Six of these stand in the rear row of a vacuum manifold's lid: 3,000 a year. Each holds a stopcock above the lid and leads the sample down into a tube.

Heights are from the lid's top. The lid is PP, 23 mm thick. Each place has a 90 degree countersink 10 mm across, an M8 thread 14 deep, and from 16.2 down a reamed 6.00 mm hole to the underside. The joint must hold 80 kPa of vacuum.

The stopcock's male Luer enters 6 mm. Its axis then lies 18 above the port's mouth, and its hub is 10 mm across. The front row's barrels reach up to 40, and the rear hubs must clear them. A finger pushes with 7.8 N sideways, 30 above the mouth.

Below the lid, users fit Luer needles (ISO 80369-7). Sample path at least 1.5 mm. It meets methanol, acetonitrile and hexane.

The port is a pipe with a Luer at each end that must seal in a plain hole. Thousands a year of a solvent-proof part point to injection moulding in medical PP.

The mouth stands 28 mm above the lid. The hub's underside is then at 28 + 18 - 5 = 41, just over the front barrels. The M8 shank pulls a plug of 6.1 mm into the 6 mm hole, so no ring is needed. The plug bears on about 2 mm of length, which keeps the turning effort down, and no parting line crosses it. A collar lands in the countersink and sets the depth.

Under the lid the male Luer is 8.5 mm long. Two tapered cores form the bore and meet at 2.0 mm, its narrowest place. The 12 mm hexagon head is cored out round the upper Luer, which would otherwise sink. The finger's push bends the 7 mm neck to 7.8 x 57/33 mm³ = 13.5 MPa.

CAD program (CadQuery, mm):

```python
"""Tall port."""

import math

import cadquery as cq

M8 = (8, 1.25)
EDGE = 0.5
CORE_DRAFT = 0.6
LUER_TAPER = 0.06
LUER_TIP = 3.97
LUER_MOUTH = 4.29
LUER_L = 8.5
LUER_ROOT, LUER_FLOOR = LUER_TIP + LUER_TAPER * LUER_L, LUER_MOUTH - LUER_TAPER * LUER_L
WAY_D, WAY_MOUTH = 2, 2.5  # the sample's bore
LID_H = 23
PORT_NECK_D, PORT_NECK_H = 7, 7.5
PORT_HEAD_D, PORT_TOP_D, PORT_AF = 13, 10.5, 12
PORT_DROP = LID_H + 1  # where the male Luer begins
TALL_PORT_H = 28
PORT_STUD = 12
PORT_DRILL = 16
PORT_COLLAR_D = 10
PORT_HOLE, SPIGOT_TIGHT = 6, 0.1  # the thread draws a seamless plug into the lid's reamed hole, where it seals
SPIGOT_TOP_D, SPIGOT_END, SPIGOT_LEAD = 6.5, 18, 2  # a short sealing land, so that the port turns in freely
PORT_BORE, PORT_STEP = 3.4, -10
HUB_WALL, MOAT_W, MOAT_DEPTH, MOAT_RIB = 1, 1.2, 7.5, 0.6  # the head is cored out round its Luer, so that this doesn't sink


def revolved(outline):
    """A round feature about z, from an outline of (diameter, z) points."""
    points = [(0, outline[0][1]), *[(d / 2, z) for d, z in outline], (0, outline[-1][1])]
    return cq.Workplane("XZ").polyline(points).close().revolve(360, (0, 0, 0), (0, 1, 0))


def port_cores(height):
    """The two halves of a port's bore, each from where they meet to its mouth."""
    return ([(WAY_D, PORT_STEP), (PORT_BORE, PORT_NECK_H), (LUER_FLOOR, height - LUER_L), (LUER_MOUTH, height)],
            [(WAY_D, PORT_STEP), (WAY_MOUTH, -PORT_DROP - LUER_L)])


height = TALL_PORT_H

waist, spigot, hub = (PORT_NECK_H + height) / 2, PORT_HOLE + SPIGOT_TIGHT, LUER_MOUTH / 2 + HUB_WALL
moat = (
    cq.Sketch()
    .circle(hub + MOAT_W)
    .circle(hub, mode="s")
    .rect(PORT_AF, MOAT_RIB, mode="s")
)
port = (
    cq.Workplane("XY")
    .polygon(6, PORT_AF / math.cos(math.pi / 6))
    .extrude(height)
    .intersect(revolved([(PORT_NECK_D, 0), (PORT_NECK_D, PORT_NECK_H - EDGE), (PORT_HEAD_D, PORT_NECK_H),
                         (PORT_HEAD_D, waist), (PORT_TOP_D, height)]))
    .union(revolved([(PORT_NECK_D, EDGE / 2), (PORT_COLLAR_D, 0), (M8[0], (M8[0] - PORT_COLLAR_D) / 2),
                     (M8[0], -PORT_STUD), (SPIGOT_TOP_D, -PORT_STUD - EDGE), (spigot, -PORT_DRILL),
                     (spigot, -SPIGOT_END), (spigot - EDGE, -SPIGOT_END - SPIGOT_LEAD), (LUER_ROOT, -PORT_DROP),
                     (LUER_TIP, -PORT_DROP - LUER_L)]))
)
port = port.cut(
    cq.Workplane("XY", origin=(0, 0, height)).placeSketch(moat).extrude(-MOAT_DEPTH, taper=CORE_DRAFT)
)
for core in port_cores(height):
    port = port.cut(revolved(core))

result = port
```
